Holds the inner end of a battery box under a drone's arm, so that the box slides off by hand.

Datum: axis of the arm tube, at the middle of this part; x outward, z up.
- Carbon tube, 35 mm outside and 31 mm inside, with a 3.1 mm hole in its +y side at x = 0. This hole must set the part's place and angle.
- The box's roof lies at z = -21. Two studs stand on it at x = 6, y ±24, with shoulders 5.5 mm across and 5 mm long under 8.5 mm heads.
- To come off, the box slides 15 mm outward and then drops. Another bracket stops it at home, so this one must not.

It carries half of a 2.75 kg box, about 70 N in a hard landing. Used outdoors, often with cold hands. The yearly need is 480.

Seen along the tube, the ring, foot and clamp ear have one constant section. So I have the section extruded in 6063-T6 and saw it into 30 mm lengths. 480 of them take under 20 m of bar, and no bore has to be milled out.

The ring is 39 mm across. A 2 mm slit through an ear at 45 degrees lets an M4 bolt close it on the tube, clear of the foot. A rib on the +y side gives a 3 mm dowel enough length to reach into the tube's hole.

The foot is 60 mm wide and 4.7 mm thick, which leaves 0.3 mm of play under the 5 mm shoulders. Its two slots are 5.9 mm wide and open outward, with flared mouths so that the studs find them. They run 2 mm past the studs' home position, so the box never stops here. After 15 mm of travel the studs are clear of the foot.

The model, in CadQuery:

```python
"""Box bracket."""

import cadquery as cq

PRESS = 0.02
RUNNING = 0.05
RING_EDGE = 0.3
TUBE_D, TUBE_BORE = 35, 31
SEAT_D = TUBE_D + RUNNING
SLEEVE_D = 39
CLEAR = {3: 3.4, 4: 4.5, 5: 5.5}
BOX_TOP = -21
BRACKET_LENGTH = 30
BRACKET_FOOT_W = 60
BRACKET_FOOT_TOP = -16
BRACKET_EAR_ANGLE, BRACKET_EAR_OUT, BRACKET_EAR_H, BRACKET_SLIT, BRACKET_BOLT_OUT = 45, 32, 9, 2, 26
BRACKET_PIN_D = 3
BRACKET_PIN = 6
BRACKET_RIB_W = 6
BRACKET_RIB_OUT = TUBE_BORE / 2 + BRACKET_PIN
STUD_X = 6
STUD_YS = (24, 20)
STUD_SHOULDER_D = 5.5
SLIDE_PLAY = 0.3
SLOT_W = 5.9
SLOT_FLARE = (3, 0.8)
SLOT_RELIEF = 2  # the slots run on past the studs, so that only the other bracket stops the box
BRACKET_FOOT_Z = BOX_TOP + SLIDE_PLAY
BRACKET_FOOT_H = BRACKET_FOOT_TOP - BRACKET_FOOT_Z


def bracket_section(end):
    """The extruded profile; it is slit after sawing."""
    foot = (
        cq.Workplane("YZ")
        .center(0, BRACKET_FOOT_Z + BRACKET_FOOT_H / 2)
        .rect(BRACKET_FOOT_W, BRACKET_FOOT_H)
        .extrude(end, both=True)
    )
    ear = (
        cq.Workplane("XY")
        .box(2 * end, BRACKET_EAR_OUT, BRACKET_EAR_H)
        .translate((0, BRACKET_EAR_OUT / 2, 0))
        .rotate((0, 0, 0), (1, 0, 0), BRACKET_EAR_ANGLE)
    )
    root = BRACKET_RIB_W / 2 + BRACKET_RIB_OUT - TUBE_D / 2
    rib = (
        cq.Workplane("YZ")
        .polyline([
            (TUBE_D / 2, -root),
            (BRACKET_RIB_OUT, -BRACKET_RIB_W / 2),
            (BRACKET_RIB_OUT, BRACKET_RIB_W / 2),
            (TUBE_D / 2, root),
        ])
        .close()
        .extrude(end, both=True)
    )
    return (
        cq.Workplane("YZ")
        .circle(SLEEVE_D / 2)
        .extrude(end, both=True)
        .union(foot)
        .union(ear)
        .edges("|X")
        .filter(lambda e: abs(e.Center().z) > 1)
        .fillet(1.5)
        .union(rib)
        .cut(cq.Workplane("YZ").circle(SEAT_D / 2).extrude(end, both=True))
    )


way = 1
stud_y = STUD_YS[0]
relief = SLOT_RELIEF
end = BRACKET_LENGTH / 2

bolt = (
    cq.Workplane("XY")
    .box(BRACKET_LENGTH, BRACKET_BOLT_OUT, BRACKET_SLIT)
    .union(cq.Workplane("XY").circle(CLEAR[4] / 2).extrude((BRACKET_EAR_H + 1) / 2, both=True))
    .translate((0, BRACKET_BOLT_OUT, 0))
    .rotate((0, 0, 0), (1, 0, 0), BRACKET_EAR_ANGLE)
)
bracket = (
    bracket_section(end)
    .cut(bolt)
    .copyWorkplane(cq.Workplane("ZX", origin=(0, BRACKET_RIB_OUT, 0)))
    .cskHole(BRACKET_PIN_D - PRESS, BRACKET_PIN_D + 2 * RING_EDGE, 90, depth=BRACKET_PIN)
)

run, mouth = SLOT_FLARE[0], SLOT_W / 2 + SLOT_FLARE[1]
flare = (
    cq.Workplane("XY")
    .polyline([
        (-run, -SLOT_W / 2), (0, -mouth), (run, -SLOT_W / 2),
        (run, SLOT_W / 2), (0, mouth), (-run, SLOT_W / 2),
    ])
    .close()
    .extrude(BRACKET_FOOT_H)
)
slot = (
    cq.Workplane("XY")
    .slot2D(2 * (end - STUD_X + relief) + STUD_SHOULDER_D, SLOT_W)
    .extrude(BRACKET_FOOT_H)
    .union(flare)
)
for s in (-1, 1):
    bracket = bracket.cut(slot.translate((way * end, s * stud_y, BRACKET_FOOT_Z)))

result = bracket
```
